Small polyurethane wheels carry the load end of a pallet truck, in pairs between two rocking plates, and this is the axle of one wheel. From the wheel's middle, its two 6204 bearings (20 mm bore, 14 mm wide) end at 35 mm each way. A 2 mm spacer follows, then a 12 mm plate from 37 to 49 mm with a reamed 20 mm hole. An M6 thread runs up from each plate's lower edge into that hole, at the middle of the plate's thickness. The wheel bears 3.1 kN on a laden truck and meets floor joints and dust; the axle itself needn't turn. The leg's cheeks stand 2 mm outside the plates and cover the axle's ends. Wheels are changed at dealers' workshops, where plates and wheels are first taken down out of the leg together; the axle must then come out sideways. A year's trucks take 1,600.

Bearings and plates settle the diameter, and the strength only needs a check. Each bearing loads the axle 15 mm inside the plate's middle, so 1.55 kN × 15 mm = 23 N m. On 20 mm that is 30 MPa, which leaves plenty for floor joints.

The pin is 98 mm long, flush with the plates' outer faces, so nothing catches beside it. It is 19.98 mm thick, to slide through bearings and reamed holes by hand.

Near each end is a waist, 1 mm deep and 6.5 mm long, centred 43 mm from the middle. An M6 set screw from below bears in it, which stops the axle from turning or creeping out. Any burr the screw raises stays below the full diameter, so the axle still pulls out.

C45 bar is turned with chamfered ends and blackened. Both ends are alike, so it can't be fitted the wrong way round.

The part in CadQuery (millimetres):

```python
"""Load axle."""

import cadquery as cq

SIDES = (-1, 1)
LEG_T = 12
LOAD_WHEEL_W = 70
WHEEL_SPACER = 2
AXLE_D = 20
BOGIE_IN = LOAD_WHEEL_W / 2 + WHEEL_SPACER

half = BOGIE_IN + LEG_T

d = AXLE_D - 0.02
r = d / 2
waists = [(w, s * (half - LEG_T / 2) + dz) for s in SIDES for w, dz in ((r, -3.25), (r - 1, -3.25), (r - 1, 3.25), (r, 3.25))]
pin = (
    cq.Workplane("XZ")
    .polyline([(0, -half), (r, -half), *waists, (r, half), (0, half)])
    .close()
    .revolve(360, (0, 0, 0), (0, 1, 0))
    .faces("<Z or >Z")
    .edges()
    .chamfer(1)
)

result = pin
```
